We need the see-through upper shell of a pod for 150 mm wafers. Heights are from the load port's plate, positions from the pod's centre. It sits on a base ring's deck, 226 x 208 mm and 31 mm up, with M4 threads at (±107, ±98); the port clamps it on a face at 34 mm. Inside, a cassette reaches 162.3 mm, and a wafer retainer bar 71 to 75 mm out on the right reaches 171 mm. The bar's carrier, a 2.5 mm plate 141 mm high, stands against the right wall, notched at its top edge at y = ±50 mm. A spring disc needs a central 23.6 mm spigot. The handle's feet stand at 172.5 mm, screwed from inside at x = ±46 mm, and pull with 100 N. A tag holder's tongue, 35 mm wide, takes two 3 mm screws at (-86.5, ±12). The shell should weigh under 700 g and stand drying at 60 °C.

Clear, tough and safe at 60 °C means polycarbonate. Bosses, ribs and a spigot inside mean injection moulding rather than thermoforming, in a polished tool with 1 degree of draft.

The wall is 3 mm; with about 0.15 m² of walls and roof, another millimetre would add 180 g. The body is 207 x 195.5 mm at its foot, with 18 mm bevels that leave room on the flange for the corner screws.

The handle wants a low roof and the retainer bar a high one. So a 135 mm recess sinks the middle to 172.5 mm while the roof around it stays at 184 mm.

The flange has a 1.6 mm skirt that hangs round the deck with 0.4 mm of gap. Its screw holes are 4.8 mm, since shell and ring shrink differently.

Two slotted ribs on the right catch the carrier's top edge. The tag screws go into blind bosses under a shallow pocket, so they open no way to the wafers. Seats in the recess take sealing washers for the handle's screws.

The part in build123d (millimetres):

```python
"""Dome."""

from math import cos, radians, sin, sqrt, tan
from build123d import *

DRAFT, RIB_DRAFT, EDGE_R = 1, 0.5, 0.8
PLAY, RUN = 0.2, 0.3  # clearances
UP = (Align.CENTER, Align.CENTER, Align.MIN)
DOWN = (Align.CENTER, Align.CENTER, Align.MAX)
WALL = 3
DOME_X, DOME_Y, DOME_BEVEL = 207, 195.5, 18
TOP_Z, TOP_R, BEVEL_R = 184, 11, 4
RECESS_D, RECESS_Z, RECESS_DRAFT, RECESS_R = 135, 172.5, 5, 1.5
GATE_D, GATE_H, GATE_DISH_D = 12, 0.5, 20
POCKET_X, POCKET_W, POCKET_Z, POCKET_R = 80, 40, 180.5, 4
FLANGE_X, FLANGE_Y, FLANGE_R = 230, 212, 8
DECK_Z = 31
SKIRT_Z = 27
SKIRT_T = 1.6
FLANGE_Z = DECK_Z + WALL
PAD_L, PAD_W, PAD_H = 22, 15, 1
MARK_L, MARK_W, MARK_Y = 13, 1.6, 102.5
CORNERS = [(sx * (FLANGE_X / 2 - FLANGE_R), sy * (FLANGE_Y / 2 - FLANGE_R)) for sx in (1, -1) for sy in (1, -1)]
TAG_SCREW_X, TAG_SCREW_Y = 86.5, 12
BOSS_D = 7
PILOT_D = 2.5
CLEAR_4 = 4.5
TAG_BOSS_H = 11
FLANGE_HOLE_D = 4.8  # ISO 273 coarse, since dome and frame shrink differently
HANDLE_SCREW_X, WASHER_D = 46, 18
WASHER_SEAT = 1.2
WASHER_PAD_D = 22
SPIGOT_D = 23.6
SPIGOT_H = 3.8
LADDER_H = 141
LADDER_T = 2.5
HOOK_Y, HOOK_L, HOOK_T, HOOK_GRIP = 50, 8, 2, 3
RIGHT_WALL = Plane((DOME_X / 2 - WALL, 0, DECK_Z), x_dir=(0, -1, 0), z_dir=(-cos(radians(DRAFT)), 0, -sin(radians(DRAFT))))


def level(z):
    return Plane.XY.offset(z)


def at_height(shapes, z):
    return shapes.filter_by(Plane.XY).filter_by_position(Axis.Z, z - 0.01, z + 0.01)


def rounded(x, y, r, grow=0, mode=Mode.ADD):
    """A rounded rectangle, grown all round."""
    return RectangleRounded(x + 2 * grow, y + 2 * grow, r + grow, mode=mode)


def pilot(d, depth):
    """A drafted blind hole of mean diameter d, sunk along the location's z."""
    flare = depth / 2 * tan(radians(RIB_DRAFT))
    return Cone(d / 2 + flare, d / 2 - flare, depth, align=UP, mode=Mode.SUBTRACT)


def octagon(grow, radius=0):
    """The dome's outline at its foot, grown all round."""
    with BuildSketch() as outline:
        Rectangle(DOME_X + 2 * grow, DOME_Y + 2 * grow)
        chamfer(outline.vertices(), DOME_BEVEL + grow * (2 - sqrt(2)))
        if radius:
            fillet(outline.vertices(), radius + grow)
    return outline.sketch


def dome_body(inset):
    """The dome's outside as a solid, or with an inset of one wall the room within."""
    with BuildPart() as body:
        with BuildSketch(level(DECK_Z)):
            add(octagon(-inset))
        extrude(amount=TOP_Z - inset - DECK_Z, taper=DRAFT)
        fillet(body.edges().group_by(Axis.Z)[-1], TOP_R - inset)
        fillet(body.edges().filter_by(lambda e: e.bounding_box().size.Z > 1), BEVEL_R - inset)
        with BuildSketch(level(RECESS_Z - inset)):
            Circle(RECESS_D / 2 + inset)
        extrude(amount=TOP_Z - RECESS_Z + 1, taper=-RECESS_DRAFT, mode=Mode.SUBTRACT)
        fillet(body.edges(Select.LAST).filter_by(lambda e: e.is_closed), RECESS_R)
        with BuildSketch(level(POCKET_Z - inset)):
            with GridLocations(2 * POCKET_X + POCKET_W, 0, 2, 1):
                rounded(POCKET_W, POCKET_W, POCKET_R, inset)
        pockets = extrude(amount=TOP_Z - POCKET_Z + 1, taper=-RECESS_DRAFT, mode=Mode.PRIVATE)
        for pocket in pockets.solids():
            add(pocket.fillet(EDGE_R + inset / 2, at_height(pocket.edges(), POCKET_Z - inset)), mode=Mode.SUBTRACT)
    return body.part


with BuildPart() as dome:
    # Flange with its skirt, screw pads and centre marks
    with BuildSketch(level(SKIRT_Z)):
        rounded(FLANGE_X, FLANGE_Y, FLANGE_R)
    extrude(amount=FLANGE_Z - SKIRT_Z, taper=DRAFT)
    fillet(dome.edges().group_by(Axis.Z)[-1], EDGE_R)
    with BuildSketch(level(SKIRT_Z)):
        rounded(FLANGE_X, FLANGE_Y, FLANGE_R, -SKIRT_T)
    extrude(amount=DECK_Z - SKIRT_Z, taper=DRAFT, mode=Mode.SUBTRACT)
    add(dome_body(0))
    fillet(at_height(dome.faces(), FLANGE_Z)[0].inner_wires()[0].edges(), RECESS_R)
    with BuildSketch(level(FLANGE_Z - PAD_H)):
        for x, y in CORNERS:
            SlotCenterPoint(Vector(x, y) - Vector(x / abs(x), y / abs(y)).normalized() * PAD_L / 2, (x, y), PAD_W)
    extrude(amount=2 * PAD_H, taper=DRAFT)
    with BuildSketch(level(FLANGE_Z)):
        with GridLocations(0, 2 * MARK_Y, 1, 2):
            SlotOverall(MARK_L, MARK_W)
    extrude(amount=PAD_H)
    add(dome_body(WALL), mode=Mode.SUBTRACT)
    with Locations((0, 0, RECESS_Z)):
        Cylinder(GATE_D / 2, GATE_H, align=UP)
    with Locations((0, 0, RECESS_Z - WALL)):
        Cylinder(SPIGOT_D / 2, SPIGOT_H, align=DOWN)  # carries the hold-down
    with BuildSketch(level(RECESS_Z - WALL + GATE_H)):
        Circle(GATE_DISH_D / 2)
    extrude(amount=-GATE_H - SPIGOT_H, taper=-RECESS_DRAFT, mode=Mode.SUBTRACT)
    # Blind screw bosses under both pockets
    with BuildSketch(level(POCKET_Z - WALL)):
        with GridLocations(2 * TAG_SCREW_X, 2 * TAG_SCREW_Y, 2, 2):
            Circle(BOSS_D / 2)
    extrude(amount=WALL - TAG_BOSS_H, taper=DRAFT)
    with Locations(-level(POCKET_Z)), GridLocations(2 * TAG_SCREW_X, 2 * TAG_SCREW_Y, 2, 2):
        pilot(PILOT_D, TAG_BOSS_H - 2)
    # Two slotted ribs take the top edge of the retainer frame
    x, _, z = RIGHT_WALL.from_local_coords((0, LADDER_H - HOOK_GRIP + 2 * RUN, LADDER_T + PLAY))
    with BuildPart():
        with BuildSketch(level(TOP_Z)):
            with Locations((x, HOOK_Y), (x, -HOOK_Y)):
                Rectangle(HOOK_L, HOOK_T)
        extrude(amount=z - 2 * HOOK_GRIP - TOP_Z, taper=RIB_DRAFT)
        with BuildSketch(Plane.XZ):
            Polygon((x, z), (x - EDGE_R, z - HOOK_L), (x + HOOK_L, z - HOOK_L), (x + HOOK_L, z), align=None)
        extrude(amount=DOME_Y / 2, both=True, mode=Mode.SUBTRACT)
        add(dome_body(WALL / 2), mode=Mode.INTERSECT)
    # Seats of the handle's washers, backed to a full wall, and the flange's screw holes
    with Locations(level(RECESS_Z - WALL)), GridLocations(2 * HANDLE_SCREW_X, 0, 2, 1):
        Cone(WASHER_PAD_D / 2 - WASHER_SEAT, WASHER_PAD_D / 2, WASHER_SEAT, align=DOWN)
    with Locations(level(RECESS_Z)), GridLocations(2 * HANDLE_SCREW_X, 0, 2, 1):
        CounterBoreHole(CLEAR_4 / 2, WASHER_D / 2 + PLAY, WASHER_SEAT, WALL + WASHER_SEAT)
    with Locations(level(FLANGE_Z + PAD_H)), Locations(*CORNERS):
        Hole(FLANGE_HOLE_D / 2, WALL + PAD_H)

result = dome.part
```
